Please design the floor that closes a robot's chassis and carries its equipment. Two a year. Origin: the middle of the chassis top; x forward, y left.

The chassis is 920 × 350 mm outside. Screw heads stand 2.75 mm proud of its walls, 7.5 mm below the top. Cross bars offer M5 threads at x = ±450.5 and x = 15, each at y = ±95.

Equipment is fixed with M4 screws from above, and no hand gets underneath afterwards:
- computers, 3.2 kg each: feet 190 × 304, centred at x = 150 and −230
- battery, 4.6 kg: 110 × 260 at x = 368
- control panel: 120 × 324 at x = 373
- inertial sensor: x = −50, y = ±24

Cables pass in 20 mm grommets at (276, 0), (−380, 0) and (273, 84). Frame posts limit the room to x = −490 to 525 and y = ±195. Rain may drip on it.

One folded sheet does both jobs: it carries the equipment and sheds water past the chassis joint. I use 2 mm of 5052, laser-cut and bent.

All four edges turn down, 20 mm deep overall. These lips stiffen the sheet between the cross bars and cover the joint and the screw heads. Their inner faces stand 4 mm off the chassis walls, so the 2.75 mm heads clear. The outside is then 932 × 362 mm, inside the posts. Each lip stops short of the corner, which leaves the bends free and needs no welding.

Since nobody can hold a nut below, every M4 point gets a self-clinching nut pressed in from the underside. That makes 18 holes of 5.4 mm, drilled in a jig because the press fit depends on their size. Six 5.5 mm holes take the M5 screws into the cross bars, and three 20 mm holes take the grommets.

The part in FreeCAD (millimetres):

```python
"""Deck. Drawn upside down: its upper face is z = 0, z runs down and y to the robot's right. The chassis top is at z = 2."""

import math
import FreeCAD as App
import Part
from FreeCAD import Vector

CHASSIS_X = 460
CHASSIS_Y = 175
SHEET = 2
BEND_R = 2
DECK_LIP = 20
TIE = 15
TIE_UP_Y = 95
MID_POST_X = 15
PANEL_X = 456
PANEL_BACK = 290
PANEL_Y = 150
COMPUTER_X = (150, -230)
COMPUTER_FEET = (190, 304)
AUX_X = 368
AUX_FEET = (110, 260)
IMU_AT = (-50, 0)
SENSOR_FEET = 48
CLEAR = {2.5: 2.9, 3: 3.4, 4: 4.5, 5: 5.5, 6: 6.6, 8: 9}
CLINCH_NUT = 5.4


def polar(r, angle):
    return r * math.cos(math.radians(angle)), r * math.sin(math.radians(angle))


def ring(pcd, count, start=0):
    return [polar(pcd / 2, start + k * 360 / count) for k in range(count)]


def grid(length, width, x=0, y=0):
    return [(x + i * length / 2, y + k * width / 2) for i in (-1, 1) for k in (-1, 1)]


def block(half_x, half_y, bottom, top, r):
    """A box whose two bottom edges along y are rounded."""
    box = Part.makeBox(2 * half_x, 2 * half_y, top - bottom, Vector(-half_x, -half_y, bottom))
    edges = [e for e in box.Edges
             if abs(e.CenterOfMass.z - bottom) < 1e-6 and abs(e.CenterOfMass.y) < 1e-6]
    return box.makeFillet(r, edges)


def bent(half, length, depth, t, r=BEND_R):
    """A channel along y of sheet t thick, bent at an inner radius r."""
    return block(half, length, 0, depth, r + t).cut(block(half - t, length, t, depth, r))


def holes(shape, points, d, depth):
    """Holes from the face z = 0, seen from below: x is the piece's, y is turned over."""
    return shape.cut([Part.makeCylinder(d / 2, depth, Vector(x, -y, 0)) for x, y in points])


def both(half):
    return -half, half


UPPER_TIE_X = CHASSIS_X - SHEET - TIE / 2


def tray(half_x, half_y, depth, short):
    """Sheet on z = 0 with four flanges that rise to depth, each ending short of the corners."""
    ends = bent(half_x, half_y - short, depth, SHEET)
    sides = bent(half_y, half_x - short, depth, SHEET).rotated(Vector(0, 0, 0), Vector(0, 0, 1), 90)
    return ends.fuse(sides).removeSplitter()


DECK_BOLTS = [(x, y) for x in both(UPPER_TIE_X) for y in both(TIE_UP_Y)]
PANEL_FEET = grid(120, 2 * PANEL_Y + 24, (PANEL_X + PANEL_BACK) / 2)
SENSOR_HOLES = ring(SENSOR_FEET, 2, 90)
SENSOR_BOLTS = [(IMU_AT[0] + x, IMU_AT[1] + y) for x, y in SENSOR_HOLES]
DECK_NUTS = PANEL_FEET + SENSOR_BOLTS + grid(*AUX_FEET, AUX_X) + [p for x in COMPUTER_X for p in grid(*COMPUTER_FEET, x)]
DECK_GROMMETS = [(276, 0), (-380, 0), (273, 84)]  # the last is for the stop leads alone
DECK_X, DECK_Y = CHASSIS_X + 4 + SHEET, CHASSIS_Y + 4 + SHEET  # its lips clear the screw heads

deck = tray(DECK_X, DECK_Y, DECK_LIP, 6)
deck = holes(deck, DECK_BOLTS + [(MID_POST_X, y) for y in both(TIE_UP_Y)], CLEAR[5], SHEET)
deck = holes(deck, DECK_NUTS, CLINCH_NUT, SHEET)
deck = holes(deck, DECK_GROMMETS, 20, SHEET)

result = deck
Part.show(result)
```
